A 2.95 kg flight battery, 175.4 long and 75 wide, hangs under a drone from this piece, with a 2 mm rubber pad between them. Seen from the hub's centre, x forward, the piece is held by four M4 bolts at x, y = ±37.5 through 15 mm spacers above. The battery's middle is at x = 16, or 20 mm further aft for trim. Two 20 mm straps pass over at x = -56 and 62. Three 14 mm square stops with 3 mm buffers locate the battery's ends: two in front at y = ±31, one behind at y = 0, each on an M4 bolt. A servo in its hanger, 46 mm wide over its screw heads, stands between the front stops from x = 107 forward and reaches above the piece. Behind, the battery's two 6.3 mm leads rise past the piece at about x = -113, y = ±13.5. Arm bolts with 7 mm heads at x, y = ±23.3, and M3 bolts on a 30.5 mm square, must be reachable from below. Landings reach 12 g. We build 150 a year.

At 12 g the battery pulls 348 N on the straps, about 212 N of it on the front one, 24.5 mm beyond the bolts. That moment runs on between the bolts, where the central window leaves 35 mm of width, so a 3 mm plate with rounded edges sees at most 212 x 24.5 / 51.5 = 101 MPa. Carbon-epoxy sheet takes that easily, and routing gives the outline without tools.

The four mounting holes are countersunk from below so that no head presses on the battery, which comes within 2 mm. Shoulders at least 3.5 mm high keep the straps from sliding off their places. A square edge of routed carbon would chafe through a strap that is pulled over it, and drop the battery, so the outline's upper and lower edges are rounded to a 1 mm radius. The rounding runs right round the plate, so that it also takes in the corners of the four strap seats, where a strap may wander. Two ears in front and a narrow tongue behind reach out to the stops, and each stop has a second hole 20 mm aft for trim. A 40 x 36 window opens the way to the M3 bolts, and 7.6 mm holes let the arm bolts out whole.

The model, in FreeCAD:

```python
"""Battery plate."""

import math
import FreeCAD as App
import Part
from FreeCAD import Vector

SIDES = (1, -1)
M3_FREE = 3.4
M4_FREE = 4.5
SINK_D = {3: 6.8, 4: 9}  # ISO 10642 countersinks
PLATE_T = 3
EDGE_R = 1  # a square carbon edge would chafe through the straps
ARM_BOLT_R = (33, 53)
HUB_HALF = 45
INSIDE_R = 4
BED_X = (-72, 90)
CELL_D = 21.2
CELL_PITCH = 21.6
SERIES = 8
FILM = 0.5
BOARD_T = 1
PACK_X, PACK_HALF, PACK_TRIM = 16, 37.5, 20  # here the aircraft is a little nose-heavy; a second set of holes takes the pack's stops further aft to trim it
PACK_L = (SERIES - 1) * CELL_PITCH + CELL_D + 2 * (BOARD_T + FILM)
STRAP_W = 20
STRAP_X = (-56, 62)
STOP_SIZE = 14
STOP_Y = 31
BUFFER_T = 3
STOP_REACH = PACK_L / 2 + BUFFER_T + STOP_SIZE / 2


def both(*points):
    """Each point and its mirror image across the centre line."""
    return [(x, side * y) for x, y in points for side in SIDES]


def ring(d, count, start=0):
    return [(d / 2 * math.cos(a), d / 2 * math.sin(a)) for a in (math.radians(start + k * 360 / count) for k in range(count))]


def about(size, middle=0):
    return middle - size / 2, middle + size / 2


def mirrored(half):
    """A closed outline from its half on the +y side."""
    return half + [(c[0], -c[1], *c[2:]) for c in reversed(half) if c[1]]


def outline(corners):
    """A face through corners (x, y, radius)."""
    points = [Vector(x, y, 0) for x, y, r in corners]
    arcs = []
    for i, (x, y, r) in enumerate(corners):
        p = points[i]
        u = (points[i - 1] - p).normalize()
        v = (points[(i + 1) % len(points)] - p).normalize()
        half_angle = u.getAngle(v) / 2
        reach = r / math.tan(half_angle)
        middle = (u + v).normalize() * (r / math.sin(half_angle) - r)
        arcs.append((p + u * reach, p + middle, p + v * reach))
    edges = []
    for i, (start, middle, end) in enumerate(arcs):
        edges.append(Part.LineSegment(arcs[i - 1][2], start).toShape())
        edges.append(Part.Arc(start, middle, end).toShape())
    return Part.Face(Part.Wire(edges))


def oblong(u, v, radius):
    return outline([(u[0], v[0], radius), (u[1], v[0], radius), (u[1], v[1], radius), (u[0], v[1], radius)])


def holes(d, points, depth):
    return [Part.makeCylinder(d / 2, depth, Vector(x, y, 0)) for x, y in points]


def countersinks(size, points):
    """ISO 10642 seats in the underside of a plate."""
    r, sink_r = {3: M3_FREE, 4: M4_FREE}[size] / 2, SINK_D[size] / 2
    depth = sink_r - r  # 90 degree seat
    return [Part.makeCone(sink_r, r, depth, Vector(x, y, 0)).fuse(
                Part.makeCylinder(r, PLATE_T - depth, Vector(x, y, depth)))
            for x, y in points]


INNER_BOLTS, OUTER_BOLTS = (ring(2 * r, 4, 45) for r in ARM_BOLT_R)
STOP_BOLTS = both((PACK_X + STOP_REACH, STOP_Y)) + [(PACK_X - STOP_REACH, 0)]


def battery_windows(thickness):
    """A key reaches the M3 bolts, and each inner arm bolt comes out, with the battery plate in place."""
    window = oblong((-20, 20), about(36), 6).extrude(Vector(0, 0, thickness))
    return [window] + holes(7.6, INNER_BOLTS, thickness)


edge, bolt, (inner, outer) = PACK_HALF + 3.5, OUTER_BOLTS[0][0], about(STOP_SIZE, STOP_Y)
rear, front = (about(STRAP_W + 1, x) for x in STRAP_X)
tongue, ear = STOP_BOLTS[2][0] - PACK_TRIM - STOP_SIZE / 2, STOP_BOLTS[0][0] + STOP_SIZE / 2
piece = outline(mirrored([(tongue, STOP_SIZE / 2 + 1, 3), (BED_X[0], STOP_SIZE - 1, INSIDE_R), (BED_X[0], edge, 2), (rear[0] - 2, edge, EDGE_R + 0.2), (rear[0] - 2, PACK_HALF, 2),
                          (-HUB_HALF + 1, PACK_HALF, 2), (-HUB_HALF + 1, HUB_HALF, 4), (-bolt + 7, HUB_HALF, 4), (-bolt + 14, PACK_HALF - 2, 6),
                          (bolt - 14, PACK_HALF - 2, 6), (bolt - 7, HUB_HALF, 4), (HUB_HALF, HUB_HALF, 4), (HUB_HALF, PACK_HALF, 2),
                          (front[1] + 2, PACK_HALF, 2), (front[1] + 2, edge, EDGE_R + 0.2), (BED_X[1], edge, 10), (ear, outer, 3), (ear, inner, 3),
                          (BED_X[1] + 12, inner, 6), (BED_X[1], inner - 12, 6)])).extrude(Vector(0, 0, PLATE_T))
rims = [e for e in piece.Edges if abs(e.CenterOfMass.z - PLATE_T / 2) > PLATE_T / 4]
piece = piece.makeFillet(EDGE_R, rims)  # right round the outline, above and below
piece = piece.cut(countersinks(4, OUTER_BOLTS))
piece = piece.cut(holes(M4_FREE, STOP_BOLTS + [(x - PACK_TRIM, y) for x, y in STOP_BOLTS], PLATE_T))
piece = piece.cut(battery_windows(PLATE_T))

result = piece
Part.show(result)
```
